Between a robot's elbow and its wrist runs a link that rolls about its own length. Design that link. Datum: its rear joint face, on the roll axis.

- Rear: steel hub, 146 mm outside, 92 mm centring bore, 6 mm deep, on whose floor stand twelve screw heads, 5 mm high and out to 80.5 mm across; twelve M6 threads in six pairs, 62 out and ±11 aside; a 6 mm dowel.
- Front, at 609 mm: wrist housing, 74 mm centring bore, 6 mm deep; six M6 threads at radius 51; a 6 mm dowel.
- Both ends, seen from the rear: threads every 60°, from 20° right of the top; dowel 10° left of the top, as far out as the threads.
- The threads are in the neighbours, which are closed behind, so screws can only be turned from this part's side.
- Four cables inside, in a bundle 16 mm across, twisting 190° each way.
- Bending at the rear face: 220 N m at rest, 1,000 N m in a hard stop. Torque 216 N m.
- Every kilogram loads the elbow drive.
- The link must pass a 250 mm opening.
- Splashes; 300 a year.

Light, hollow and wide at both ends: that points to a cored aluminium casting. A plain drawn tube would need two flanges welded or bonded on. A356 in sand suits 300 a year.

The barrel tapers from 110 to 90 mm, following the moment, with 5.5 mm walls. At its root a hard stop gives about 1,000 N m / 45 cm³ = 22 MPa, so stiffness and casting set the wall, not strength. The ends flare to 146 and 118 mm to reach the screw circles.

Screws can only come from this side, so six pockets are milled into each flare, 100 mm long, which lets a screw be laid in and turned. They leave flanges of 18 mm at the rear and 22 mm at the front under the heads. The rear pockets are 46 mm wide: a pair of heads spans 22 + 10 = 32 mm, and between the 6.5 mm corners the seat is 46 − 13 = 33 mm wide. Pockets of 42 mm would leave 29 mm, and the heads would ride on the corners. Turned spigots, 5 mm long, centre both joints, and a dowel hole at each end sets the angle. The rear spigot is bored to 84 mm, 6 mm deep, which clears the hub's screw heads by 1.75 mm all round. Left as cast, at 82 mm, it would clear them by only 0.75 mm, and a sand core can sit 1 mm off, so some castings would not seat. The bore stays far wider than the twisting cables.

The part in CadQuery (millimetres):

```python
"""Forearm tube."""

import math
import cadquery as cq

FOREARM_L = 1060  # along the roll axis, from the elbow's pivot to the wrist centre
FIT, LARGE_FIT, LARGE_D = 0.04, 0.08, 85  # come off every pilot, up to that diameter and over it
LEAD = 0.5  # lead-in chamfer
CLEAR = {3: 3.4, 4: 4.5, 5: 5.5, 6: 6.6, 8: 9, 10: 11, 12: 13.5}
FLANGE_DOWEL = (6, 16)
TUBE_X = 136
NECK_X = -315  # the wrist housing's rear face, from the wrist centre
TUBE_L = FOREARM_L + NECK_X - TUBE_X
TUBE_REAR_R, TUBE_ROOT_R, TUBE_WAIST_R, TUBE_FRONT_R, TUBE_WALL = 73, 55, 45, 59, 5.5
TUBE_ROOT_X, TUBE_WAIST_X = 112, 520
TUBE_REAR_SPIGOT, TUBE_FRONT_SPIGOT, SPIGOT_L = 92, 74, 5
TUBE_REAR_BORE = 84  # turned, since the hub's screw heads stand inside the rear spigot, out to 80.5
POCKET_TURN = -10  # the screw pockets stand so far off the level


class Pocket:
    def __init__(self, wall, floor, width, screws):  # flange left under the heads, radius of the floor, screws (out, aside)
        self.wall, self.floor, self.width, self.screws = wall, floor, width, screws


REAR_POCKET = Pocket(18, 56, 46, [(62, -11), (62, 11)])  # both heads sit between the round corners
FRONT_POCKET = Pocket(22, 45.5, 30, [(51, 0)])
POCKET_L, POCKET_R = 100, 6.5


def shaft_r(d):
    return (d - (LARGE_FIT if d > LARGE_D else FIT)) / 2


def polar(r, angle):
    return r * math.cos(math.radians(angle)), r * math.sin(math.radians(angle))


def pocket_screws(pocket):
    """The screws of one end of the tube, as (y, z)."""
    points = []
    for k in range(6):
        c, s = polar(1, POCKET_TURN + 60 * k)
        points += [(out * c - aside * s, out * s + aside * c) for out, aside in pocket.screws]
    return points


def flange_dowel(pocket, x, way):
    """The dowel hole between two of those pockets, drilled from x forward (1) or back (-1)."""
    d, depth = FLANGE_DOWEL[0], FLANGE_DOWEL[1] / 2 + 1
    y, z = polar(pocket.screws[0][0], POCKET_TURN + 90)
    return (
        cq.Workplane("XY")
        .polyline([(0, 0), (0, d / 2), (way * depth, d / 2), (way * (depth + 0.3 * d), 0)])
        .close()
        .revolve(360, (0, 0, 0), (1, 0, 0))
        .translate((x, y, z))
    )


def tube_pocket(pocket, x, k):
    """The screw pocket on the k-th of the tube's six sides."""
    return (
        cq.Workplane("XY", origin=(x, pocket.floor, 0))
        .box(POCKET_L, 20, pocket.width, centered=(True, False, True))
        .edges("|Y")
        .fillet(POCKET_R)
        .rotate((0, 0, 0), (1, 0, 0), POCKET_TURN + 60 * k)
    )


rear_r, front_r = shaft_r(TUBE_REAR_SPIGOT), shaft_r(TUBE_FRONT_SPIGOT)
rear_room_r, front_room_r = TUBE_REAR_SPIGOT / 2 - 5, TUBE_FRONT_SPIGOT / 2 - 5
bore_r = TUBE_REAR_BORE / 2

tube = (
    cq.Workplane("XY")
    .moveTo(0, TUBE_REAR_R)
    .lineTo(26, TUBE_REAR_R)
    .spline([(TUBE_ROOT_X, TUBE_ROOT_R)], tangents=[(1, -0.08), (1, -0.03)], includeCurrent=True)
    .lineTo(TUBE_WAIST_X, TUBE_WAIST_R)
    .spline([(TUBE_L - 18, TUBE_FRONT_R)], tangents=[(1, -0.02), (1, 0.1)], includeCurrent=True)
    .lineTo(TUBE_L, TUBE_FRONT_R)
    # front spigot
    .lineTo(TUBE_L, front_r)
    .lineTo(TUBE_L + SPIGOT_L - LEAD, front_r)
    .lineTo(TUBE_L + SPIGOT_L, front_r - LEAD)
    .lineTo(TUBE_L + SPIGOT_L, front_room_r)
    # room inside
    .lineTo(TUBE_L - 8, front_room_r)
    .lineTo(TUBE_L - 24, TUBE_WAIST_R - TUBE_WALL)
    .lineTo(TUBE_WAIST_X, TUBE_WAIST_R - TUBE_WALL)
    .lineTo(TUBE_ROOT_X, TUBE_ROOT_R - TUBE_WALL)
    .lineTo(24, TUBE_ROOT_R - TUBE_WALL)
    .lineTo(8, rear_room_r)
    .lineTo(1, rear_room_r)
    # rear bore and spigot
    .lineTo(1, bore_r)
    .lineTo(-SPIGOT_L + LEAD, bore_r)
    .lineTo(-SPIGOT_L, bore_r + LEAD)
    .lineTo(-SPIGOT_L, rear_r - LEAD)
    .lineTo(-SPIGOT_L + LEAD, rear_r)
    .lineTo(0, rear_r)
    .close()
    .revolve(360, (0, 0, 0), (1, 0, 0))
)

for k in range(6):
    tube = tube.cut(tube_pocket(REAR_POCKET, REAR_POCKET.wall + POCKET_L / 2, k))
    tube = tube.cut(tube_pocket(FRONT_POCKET, TUBE_L - FRONT_POCKET.wall - POCKET_L / 2, k))

rear_screws = (
    cq.Workplane("YZ")
    .pushPoints(pocket_screws(REAR_POCKET))
    .circle(CLEAR[6] / 2)
    .extrude(REAR_POCKET.wall)
)
front_screws = (
    cq.Workplane("YZ", origin=(TUBE_L, 0, 0))
    .pushPoints(pocket_screws(FRONT_POCKET))
    .circle(CLEAR[6] / 2)
    .extrude(-FRONT_POCKET.wall)
)

result = (
    tube.cut(rear_screws)
    .cut(front_screws)
    .cut(flange_dowel(REAR_POCKET, 0, 1))
    .cut(flange_dowel(FRONT_POCKET, TUBE_L, -1))
)
```
